Four lead blocks stand two by two on the steel floor of an orchard lift's tub, and must not wander when the machine lurches over ruts. Design what locates them at their feet.

The largest block of this type measures 264 × 183 mm, so the group is up to 528 × 366 mm; the usual one is 2 mm smaller each way. A self-adhesive foam tape, 6 mm thick and 8 mm high, will take up the play. The blocks weigh 112 kg together; reckon with 1.1 kN sideways. A clamp above holds them down by two M8 rods, which pass the floor at 282 mm to either side of the group's middle.

From that middle there are 346 mm to the tub's side walls, 200 mm to a bulkhead in front and 216 mm to the rear wall. Acid mist and some water occur. Quantity: 40 a year.

A flat frame welded to the floor is enough, because the clamp already holds the blocks down. It is laser-cut in one piece from 8 mm S355, so the opening is true without a welding jig, and it is powder coated with the tub.

The opening is 532 × 370 mm. That leaves 2 mm a side around the largest blocks, where the foam is squeezed hard, and 4 mm around the usual ones. The frame's 8 mm height matches the tape.

The rims differ. At the left and right they are 30 mm wide, because the M8 rods pass through them in 10 mm holes with at least 9 mm of steel on each side. Front and rear need no holes, and 12 mm keeps the frame 3 mm clear of the bulkhead. The sideways 1.1 kN goes straight into the weld.

The rear rim has a gap 10 mm wide at its middle, where the seam between the blocks ends. The tub's floor drains lie outside the frame, 320 mm to either side of the middle, so a frame closed all round would let up to 8 mm of water and acid stand round the blocks' feet. Through the gap they run out to the 19 mm strip before the rear wall, and along it to the drains. The weld stops short of the gap, and the tape's designer is asked to leave the same 10 mm free, or the foam would dam it. With this one gap the frame is still a single piece.

CAD program (CadQuery, mm):

```python
"""Battery tray."""

import cadquery as cq

SIDES = (-1, 1)
CLEAR = {3: 3.2, 5: 5.5, 6: 6.6, 8: 9, 10: 11, 12: 13.5, 16: 17.5}  # clearance holes
TRAY_WAY = (532, 370)
TRAY_T = 8
TRAY_RIM = (30, 12)
TRAY_GAP = 10  # water and acid leave through the rear rim
TIE_X = 282


def make_battery_tray():
    w, h = TRAY_WAY
    opening = cq.Workplane("XY").rect(w, h).extrude(TRAY_T).edges("|Z").fillet(4)
    ties = (
        cq.Workplane("XY")
        .pushPoints([(s * TIE_X, 0) for s in SIDES])
        .circle((CLEAR[8] + 1) / 2)
        .extrude(TRAY_T)
    )
    gap = (
        cq.Workplane("XY")
        .center(0, (h + TRAY_RIM[1]) / 2)
        .rect(TRAY_GAP, TRAY_RIM[1] + 2)
        .extrude(TRAY_T)
    )
    return (
        cq.Workplane("XY")
        .rect(w + 2 * TRAY_RIM[0], h + 2 * TRAY_RIM[1])
        .extrude(TRAY_T)
        .edges("|Z")
        .fillet(10)
        .cut(opening)
        .cut(ties)
        .cut(gap)
    )


result = make_battery_tray()
```
